This shell closes the back of a robot hand's palm, over four finger drives and a circuit board. Heights z count from the wrist's end face, x toward the thumb and y toward the back, both from the wrist's axis. It meets the palm-side shell at y −2, from the wrist's top at z 28.5 up to the knuckles, where the palm is 83 mm wide. Three M2 threads hold it, at x/z −3.0/109.2, −21.9/104.3 and 25.2/56.8; its supports there lie at y 10.25, 10.25 and 7.25. Four knuckles, 14.5 mm wide and about 20 mm apart, pass through its upper edge, and their fingers must move freely. On the side away from the thumb, a pin head 3.2 mm across stands 0.4 mm out of each knuckle and swings as far as y 8.6 when the finger bends. A clip-on service cover, about 72 by 69 mm, lies on the back and must come off with a fingernail to give access to the board. The shell sees only handling loads, indoors. We need 120 a year.

A curved shell with bosses, openings and a recess, 120 times a year, suits powder printing in PA12, painted afterwards. The wall is 1.8 mm, and 0.9 mm under the cover, where the recess takes half of it. That is enough for handling, and one corner at the little finger keeps about as much as the wall under the cover (see below).

Three bosses, 6.4 mm in diameter, reach down to the given supports. Their screw heads sit in 4.4 mm bores at y 11.85, so the shell is clamped through short solid columns and its thin skin isn't bent.

The cover lies in a recess 0.9 mm deep, which hides its edge and leaves 0.1 mm for its seat. Inside the recess a large hatch opens the way to the board, and the remaining rim gives the cover's clips an edge to grip. A notch 8 mm wide on the flank lets a nail under the cover.

The openings leave 0.3 mm beside each 14.5 mm knuckle, with extra room where pin heads stand out. At the little finger this room comes close to the palm's rounded flank: a square rear outer corner would leave less than 0.8 mm of wall above z 115, and only about 0.2 mm at the upper edge near z 121, which powder printing can't make soundly. So that corner has a 1.2 mm bevel, in all four openings alike. This leaves about 0.9 mm of wall, and the pin head, whose own rim is bevelled by 0.3 mm, still clears the bevel by 0.5 mm. Round dips shape the upper edge between the knuckles.

The part in FreeCAD (millimetres):

```python
"""Back shell."""

import math
import FreeCAD as App
import Part
from FreeCAD import Vector

BOND = 0.1
WRIST_H = 28.5
BAR = 14.5
FINGERS = {"index": (31.2, 129.5, 2, 25.2), "middle": (11.2, 129.5, 0, 32.5), "ring": (-9, 129.5, -2, 25.2), "little": (-29, 124.3, -5, 23.5)}
BASE = (0, 0)
ANCHOR_1 = (-3.3, -3.2)
KNUCKLE_BACK_SCREWS = [(5.3, -20.5)]
PIN_HEAD_D = 3.2
PIN_HEAD_H = 0.7
BONE_W = 7.3
SWING_Y = 1
SWING_Z = 51.5
SWING_X = 8.3
SWING_BACK_SCREWS = [(5.3, 7.9), (5.3, 16.9)]
PALM_ROWS = [(26, -20.5, 21, -10.3, 10.8, 5, 5, 3), (30, -20.9, 21.5, -10.7, 11.2, 5, 5, 3), (35, -25.7, 28.6, -13.2, 12.8, 7, 8, 3.2),
             (42, -31.2, 35.3, -15.4, 14.6, 7, 9, 3.6), (49, -33.8, 38.6, -16.4, 15.4, 6, 8, 4), (62, -36.3, 41, -16.5, 15.6, 5, 8, 4),
             (75, -37.5, 42.6, -16.5, 15.7, 5, 9, 4), (95, -38.8, 43.6, -16.5, 15.4, 5.5, 7, 4.4), (114, -39.4, 43.6, -16.5, 14, 5.5, 5.5, 5.2),
             (140, -39.4, 42.4, -16, 9.5, 5.5, 5, 6)]
SEAM_Y, WALL, PALM_TOP = -2, 1.8, 138  # the shells part at their widest line
KNUCKLE_BULGE = 2.6
SCALLOPS, SCALLOP_R = [(22.2, 127.6), (2.1, 127.2), (-18.5, 124.6)], 13  # x and z of the dips in the back's edge between the knuckles
DECK_ARCH = [(-46, 111), (-34, 113.7), (-15, 117.7), (5, 120), (25, 120.6), (50, 120)]  # x, z of the front edge
DECK_RISE = [(-22, -1.8), (-16, 0), (-8, 2), (0, 2.6), (6, 5), (11, 9), (17, 15)]  # y, height over that edge
COVER = [(-35, 91), (-33, 104.3), (-25.3, 110.9), (-12, 113.4), (4.5, 112), (20, 105.5), (32, 96), (37.5, 85), (37.2, 69), (34.2, 54), (28, 46.6),
         (15.5, 44.7), (-3, 44.8), (-20.5, 46.5), (-29.5, 54.2), (-33.6, 70.4)]
COVER_CENTRE = (2, 75)
COVER_SUNK = 0.8
HATCH = [(-20, 48, 5), (-12, 47.8), (-10, 45.3), (5, 45.3), (7, 47.6), (20, 47.4, 2), (20, 62, 3), (32, 62, 3), (32, 91, 5),
         (12, 103, 8), (-15, 103, 2), (-18, 99, 2), (-29, 99, 4), (-29, 57, 5)]
NAIL_NOTCH, NAIL_W = (-33.4, 7.6, 82), 8  # under the cover's rim, on the flank of the little finger
BOARD_T, SPACER_L = 1, 2
FINGER_AT = [App.Placement(Vector(x, 0, z), App.Rotation(Vector(0, 1, 0), splay)) for x, z, splay, _ in FINGERS.values()]
SWING_DRIVE = App.Placement(Vector(SWING_X, SWING_Y, SWING_Z), App.Rotation(Vector(0, 1, 0), 90) * App.Rotation(Vector(0, 0, 1), 180))
BOARD_Y = BAR / 2 + SPACER_L


def point(place, x, y, z):
    return place.multVec(Vector(x, y, z))


def way(place, x, y, z):
    return place.Rotation.multVec(Vector(x, y, z))


def from_front(place, spots):
    return [(p.x, p.z) for p in (point(place, x, 0, z) for x, z in spots)]


SHELL_SCREWS = [s for f in FINGER_AT[2:] for s in from_front(f, KNUCKLE_BACK_SCREWS)] + from_front(SWING_DRIVE, SWING_BACK_SCREWS[1:])
SHELL_SCREW_Y = BOARD_Y + BOARD_T + 1.6


def outline(plane, corners):
    """A face through corners (u, v) or (u, v, corner radius)."""
    spots = [point(plane, c[0], c[1], 0) for c in corners]
    bends = []
    for i, corner in enumerate(corners):
        radius = corner[2] if len(corner) > 2 else 0
        spot = spots[i]
        a = (spots[i - 1] - spot).normalize()
        b = (spots[(i + 1) % len(spots)] - spot).normalize()
        half = a.getAngle(b) / 2
        run = radius / math.tan(half)
        middle = spot + (a + b).normalize() * (radius / math.sin(half) - radius)
        bends.append((radius, spot + a * run, middle, spot + b * run))
    edges = []
    for (radius, start, middle, end), following in zip(bends, bends[1:] + bends[:1]):
        if radius:
            edges.append(Part.Arc(start, middle, end).toShape())
        edges.append(Part.LineSegment(end, following[1]).toShape())
    return Part.Face(Part.Wire(edges))


def window(plane, u0, u1, v0, v1, radius=0):
    return outline(plane, [(u0, v0, radius), (u1, v0, radius), (u1, v1, radius), (u0, v1, radius)])


def blob(plane, points):
    """A face within a smooth closed curve through the points."""
    points = [point(plane, u, v, 0) for u, v in points]
    heading = (points[1] - points[-1]).normalize()
    points.append(points[0])
    steps = [(b - a).Length for a, b in zip(points, points[1:])]
    chords = [(b - a) * (1 / h) for a, b, h in zip(points, points[1:], steps)]
    # the slopes at the points that keep the curvature continuous
    slopes = [heading, *chords[1:], heading]
    for _ in range(60):
        for i in range(1, len(steps)):
            h, k = steps[i - 1], steps[i]
            slopes[i] = ((chords[i - 1] * 3 - slopes[i - 1]) * k + (chords[i] * 3 - slopes[i + 1]) * h) * (0.5 / (h + k))
    poles, knots = [points[0]], [0.0]
    for i, h in enumerate(steps):
        poles += [points[i] + slopes[i] * (h / 3), points[i + 1] - slopes[i + 1] * (h / 3)]
        knots.append(knots[-1] + h)
    poles.append(points[-1])
    curve = Part.BSplineCurve()
    curve.buildFromPolesMultsKnots(poles, [4] + [2] * (len(steps) - 1) + [4], knots, False, 3)
    for i in range(2, len(steps) + 1):
        curve.removeKnot(i, 1, 1e-6)
    return Part.Face(Part.Wire([curve.toShape()]))


def at_y(y):
    """The plane across y with x and z as its axes; its normal points toward the palm side."""
    return App.Placement(Vector(0, y, 0), App.Rotation(Vector(1, 0, 0), 90))


def bore(start, along, d, depth):
    return Part.makeCylinder(d / 2, depth, start, along)


def row_at(rows, z):
    """The sizes between two rows, on curves that never overshoot them."""
    rates = [[(v - u) / (b[0] - a[0]) for u, v in zip(a, b)] for a, b in zip(rows, rows[1:])]
    slopes = [rates[0], *([2 * p * q / (p + q) if p * q > 0 else 0 for p, q in zip(a, b)] for a, b in zip(rates, rates[1:])), rates[-1]]
    k = max(i for i, row in enumerate(rows[:-1]) if row[0] <= z)
    h = rows[k + 1][0] - rows[k][0]
    t = (z - rows[k][0]) / h
    return [(1 + 2 * t) * (1 - t) ** 2 * a + t * (1 - t) ** 2 * h * p + t * t * (3 - 2 * t) * b + t * t * (t - 1) * h * q
            for a, b, p, q in zip(rows[k], rows[k + 1], slopes[k], slopes[k + 1])]


def inner_row(z, wall):
    row, above = row_at(PALM_ROWS, z)[1:], row_at(PALM_ROWS, z + 1)[1:]
    return [v + side * wall * math.hypot(1, w - v) for v, w, side in zip(row, above, (1, -1, 1, -1, 0, 0, 0))]


def ramp(value, start, end):
    t = min(max((value - start) / (end - start), 0), 1)
    return t * t * (3 - 2 * t)


def palm_back(x, z, wall):
    """y of the back: a full arch, with a bulge behind each knuckle."""
    left, right, _, back, _, _, full = inner_row(z, wall)
    seam = SEAM_Y - bool(wall) / 2
    bulge = KNUCKLE_BULGE * ramp(z, 108, 130) * sum(ramp(abs(x - f[0] - 1), 10, 0) for f in FINGERS.values())
    return seam + (back + bulge - seam) * max(1 - abs((2 * x - left - right) / (right - left)) ** full, 0) ** (1 / full)


def palm_body(wall=0, low=WRIST_H, high=PALM_TOP):
    """The palm's half behind the seam; with a wall, the room inside it."""
    rows, columns = 30, 40
    seam, sections = SEAM_Y - bool(wall) / 2, []
    for z in (low + (high - low) * k / rows for k in range(rows + 1)):
        left, right = inner_row(z, wall)[:2]
        shares = [(1 - math.cos(math.pi * k / columns)) / 2 for k in range(1, columns)]
        across = [left + (right - left) * (t + ramp(t, 0, 1)) / 2 for t in shares]
        points = [Vector(left, seam, z), *(Vector(x, palm_back(x, z, wall), z) for x in across), Vector(right, seam, z)]
        knots = [float(k) for k in range(columns - 1)]
        curve = Part.BSplineCurve()
        curve.buildFromPolesMultsKnots(points, [4] + [1] * (columns - 3) + [4], knots, False, 3)
        sections.append(Part.Wire([curve.toShape(), Part.LineSegment(points[-1], points[0]).toShape()]))
    return Part.makeLoft(sections, True, False, False, 8)


def above_deck(drop=0):
    sections = []
    for x, z in DECK_ARCH:
        rise = [Vector(x, y, z + h - drop) for y, h in DECK_RISE]
        lid = [rise[-1], Vector(x, rise[-1].y, PALM_TOP + 5), Vector(x, rise[0].y, PALM_TOP + 5), rise[0]]
        curve = Part.BSplineCurve()
        curve.interpolate(rise)
        sections.append(Part.Wire([curve.toShape(), *(Part.LineSegment(a, b).toShape() for a, b in zip(lid, lid[1:]))]))
    return Part.makeLoft(sections, True, False, False, 8)


def scallops(wall=0):
    return [Part.makeCylinder(SCALLOP_R + wall, 15, Vector(x, 3, z + SCALLOP_R), Vector(0, 1, 0)) for x, z in SCALLOPS]


def palm_half(boss_d, boss_faces):
    """One shell, with openings for the knuckles; screw bosses stand on its inside"""
    bosses = [Part.makeCylinder(boss_d / 2, 15, Vector(*face), Vector(0, 1, 0)) for face in boss_faces]
    half = palm_body().cut(above_deck()).cut(scallops())
    half = half.cut(palm_body(WALL, WRIST_H - 1).cut(above_deck(WALL)).cut([*bosses, *scallops(WALL)]))
    edge, crank = BAR / 2 + 0.3, BONE_W / 2 + 0.5
    opening = [(-edge, -edge), (edge, -edge), (edge, edge), (crank, edge), (crank, 9.8), (-edge + 0.7, 9.8), (-edge - 0.5, 8.6), (-edge - 0.5, 3), (-edge, 2.5)]  # the bevel saves the flank's wall at the little finger
    for place in FINGER_AT:
        floor = App.Placement(point(place, 0, 0, -14), place.Rotation)
        half = half.cut(outline(floor, opening).extrude(way(place, 0, 0, 20)))
        for y, z in (BASE, ANCHOR_1):
            half = half.cut(bore(point(place, 0, y, z), way(place, 1, 0, 0), PIN_HEAD_D + 0.8, edge + PIN_HEAD_H))
    return half


def cover_line(size):
    return [(COVER_CENTRE[0] + (x - COVER_CENTRE[0]) * size, COVER_CENTRE[1] + (z - COVER_CENTRE[1]) * size) for x, z in COVER]


def cover_prism(size):
    return blob(at_y(3), cover_line(size)).extrude(Vector(0, 25, 0))


def back_layer(depth):
    return palm_body(depth, 38, 120)


shell = palm_half(6.4, [(x, y, z) for (x, z), y in zip(SHELL_SCREWS, (BOARD_Y + BOARD_T, BOARD_Y + BOARD_T, BAR / 2))])
shell = shell.cut(cover_prism(1.007).cut(back_layer(COVER_SUNK + BOND)))
shell = shell.cut(outline(at_y(25), HATCH).extrude(Vector(0, -20, 0)))
x, y, z = NAIL_NOTCH
shell = shell.cut(window(at_y(y), x - 8, x, z - NAIL_W / 2, z + NAIL_W / 2, 1).extrude(Vector(0, 10, 0)))
for x, z in SHELL_SCREWS:
    shell = shell.cut(bore(Vector(x, 0, z), Vector(0, 1, 0), 2.4, 20))
    shell = shell.cut(bore(Vector(x, SHELL_SCREW_Y, z), Vector(0, 1, 0), 4.4, 8))

result = shell.removeSplitter()
Part.show(result)
```
